- Job: as a robot's finger bends at the knuckle, this piece pulls the fingertip round with it.
- It turns on two parallel studs of 2 mm diameter, 45.9 mm apart: one fixed to the palm, 6 mm from the knuckle's axis, the other on the fingertip.
- It moves in a gap 1.8 mm wide between the finger's motor and cheek.
- A hexagonal drive pin, 5 mm across flats, runs through that gap on the knuckle's axis. With the finger bent to its full 80°, the line between the studs passes 4.4 mm from that axis.
- A round pin of 3 mm diameter runs through the same gap on the fingertip's joint axis, 6 mm from the fingertip's stud; the fingertip has 0.2 mm of play on it. With the finger straight, at 0°, the line between the studs passes 2.57 mm from that axis.
- Gripping pulls it with up to 300 N.
- Touched by hands; it should not rust or need paint.
- 400 a year.

A flat strip is enough, since gripping only pulls. I cut it by laser from 1.2 mm quarter-hard stainless 304, which leaves 0.3 mm on each side in the gap, and tumble it to take off the burr. No coating is needed.

The eyes are 5 mm wide round 2.2 mm holes. A bar of that width all along would jam: at full bend its edge would lie 4.4 − 2.5 = 1.9 mm from the knuckle's axis, while the drive pin's corners reach 2.9 mm. So between the eyes it has a waist 2.2 mm wide, which clears the corners by 0.4 mm.

In that waist, 300 N on 2.2 × 1.2 mm is 114 MPa, less than a quarter of what the sheet yields at.

All along, that waist would foul the fingertip's joint pin when the finger is straight: its edge would lie 2.57 − 1.1 = 1.47 mm from the pin's axis, and the pin's radius is 1.5 mm. A pull takes up the 0.2 mm of play in the holes and the fingertip's 0.2 mm on its pin, and brings the line to 1.91 mm, so the overlap would grow to 0.69 mm and the waist would bend over the pin. So the strip is cut back on the pin's side to the line between the holes' centres, between 3.5 and 8 mm from the centre of the fingertip's hole, with 1 mm radii in the corners. That leaves 1.91 − 1.5 = 0.41 mm. On the other side, where the gap is free, it stands out 3.5 mm from that line, between 2 and 10 mm from the same centre. This neck is the weakest section. There the 300 N pull along the edge of a section of 3.5 × 1.2 mm, which makes four times the even stress: 4 × 300 / (3.5 × 1.2) = 286 MPa. That is too much for annealed 304, so the sheet is quarter-hard 304, which yields at about 515 MPa. The link fits only one way round: with the neck at the fingertip's end and its cut-back edge toward the pin.

The model, in OpenSCAD:

```openscad
// Finger link.

$fn = 96;
eps = 0.01;

PHALANX = 45;
FINGER_CURL = 10;
TIP_CURL = 15;

function polar(radius, angle, centre = [0, 0]) = centre + radius * [cos(angle), sin(angle)];

// Turns a point (x, z) about the Y axis.
function turned(p, angle) = [
    p[0] * cos(angle) + p[1] * sin(angle),
    p[1] * cos(angle) - p[0] * sin(angle)
];

function xy(p) = [p[0], p[1]];
function unit(v) = v / norm(v);

// The points of an arc that rounds the corner between the directions back and on.
function rounded(here, back, on, radius) =
    let (
        half = acos(back * on) / 2,
        centre = here + unit(back + on) * radius / sin(half),
        from = here + back * radius / tan(half) - centre,
        start = atan2(from[1], from[0]),
        turn = atan2(back[1] * on[0] - back[0] * on[1], -(back * on)),
        steps = ceil(abs(turn) * $fn / 360)
    )
    [for (i = [0 : steps]) polar(radius, start + turn * i / steps, centre)];

// A profile from corners [u, v, radius].
module outline(points) {
    n = len(points);
    polygon([
        for (k = [0 : n - 1])
            let (
                here = xy(points[k]),
                back = unit(xy(points[(k + n - 1) % n]) - here),
                on = unit(xy(points[(k + 1) % n]) - here)
            )
            each rounded(here, back, on, points[k][2])
    ]);
}

LINK_RADIUS = 6;
LINK_ANGLE = 40;
LINK_STUD = 2;
PALM_STUD = polar(LINK_RADIUS, -LINK_ANGLE - FINGER_CURL);      // x, z from the knuckle
TIP_STUD = polar(LINK_RADIUS, 180 + LINK_ANGLE + TIP_CURL);     // x, z from the tip's joint
LINK_SHEET = 1.2;       // quarter-hard 304, for the neck
LINK_ENDS = [PALM_STUD, turned([0, -PHALANX] + turned(TIP_STUD, TIP_CURL), FINGER_CURL)];

length = norm(LINK_ENDS[1] - LINK_ENDS[0]);
// The fingertip's joint pin passes on the +x side: there the edge is cut back to the line between the holes, and the free edge stands out to bear the pull
pin_side = [
    [2.5, -2.5, 2.5],
    [2.5, 1.04, 2.5],
    [1.1, 2.44, 1],
    [1.1, length - 9.1, 1],
    [0, length - 8, 1],
    [0, length - 3.54, 1],
    [2.5, length - 1.04, 2.5],
    [2.5, length + 2.5, 2.5]
];
free_side = [
    [-2.5, length + 2.5, 2.5],
    [-2.5, length - 1, 1],
    [-3.5, length - 2, 1],
    [-3.5, length - 10, 1],
    [-1.1, length - 12.4, 1],
    [-1.1, 2.44, 1],
    [-2.5, 1.04, 2.5],
    [-2.5, -2.5, 2.5]
];

module link() {
    difference() {
        linear_extrude(LINK_SHEET)
            outline(concat(pin_side, free_side));
        for (y = [0, length])
            translate([0, y, -eps])
                cylinder(d = LINK_STUD + 0.2, h = LINK_SHEET + 2 * eps);
    }
}

link();
```
